Inside the tail of a small wooden stringed instrument, a block joins the two sides where they meet, and gives top and back a firm seat. Measure from the tail's outer face on the centre line, and from the top's outer face. The sides' inner faces lie 2 mm in: flat for 8 mm across the centre, then curved to a radius of 153 mm. An 8 mm wide strip fills the gap between the sides' ends and is glued to the block too. The top's inner face is at 2 mm. The back's inner face is at 85 mm by the tail, falls 1.8 degrees toward the neck and is arched across to a radius of about 3660 mm. The rim's linings stop about 25.4 mm from the centre line, and braces on the top begin 28 mm from the tail. Inside the back, a 20 mm wide strip covers the centre seam and begins about 17.6 mm from the tail. Indoor use; 60 a year.

The block is a glue surface first, so it has to match its neighbours' faces. I use spruce, which is light and glues well, and mill it from a sawn blank. It is 50 mm wide, which gives each side a lap of 21 mm beyond the 8 mm strip and leaves about 0.4 mm to the linings. It is 15 mm thick on the centre line, well short of the braces; the strip on the back's seam is the nearer limit, about 0.6 mm away.

The tail face follows the sides, flat in the middle and then curved to 153 mm, so the glue line stays thin to the edges. The back end slopes by 1.8 degrees but is left flat across. Over 50 mm the back's arch drops less than 0.1 mm, so I set the flat 0.1 mm under the back and let glue fill the difference. That saves shaping so slight a curve.

The part in CadQuery (millimetres):

```python
"""Tail block."""

from math import cos, radians, sin, sqrt

import cadquery as cq

rim_straight, rim_radius = 4, 155  # the body's outline at the tail, right half: straight, then arc
tail_depth = 87
back_slope = 1.8
plate_t = 2
side_t = 2
block_w = 50
tail_block_t = 15


def rim_y(x):
    """Height of the rim's tail arc at x, side_t inside the outer face."""
    return rim_radius - sqrt((rim_radius - side_t) ** 2 - (x - rim_straight) ** 2)


back_plane = cq.Plane(
    origin=(0, 0, tail_depth),
    xDir=(1, 0, 0),
    normal=(0, sin(radians(back_slope)), cos(radians(back_slope))),
)

block_end = cq.Workplane(back_plane).workplane(offset=-plate_t - 0.1)  # flat, under the back's arch

x_end = block_w / 2
x_mid = (rim_straight + x_end) / 2
y_top = side_t + tail_block_t

block = (
    cq.Workplane("XY", origin=(0, 0, plate_t))
    .moveTo(rim_straight, side_t)
    .threePointArc((x_mid, rim_y(x_mid)), (x_end, rim_y(x_end)))
    .lineTo(x_end, y_top)
    .lineTo(-x_end, y_top)
    .lineTo(-x_end, rim_y(x_end))
    .threePointArc((-x_mid, rim_y(x_mid)), (-rim_straight, side_t))
    .close()
    .extrude(tail_depth)
    .cut(block_end.rect(2 * block_w, 2 * block_w).extrude(tail_depth))
)

result = block
```
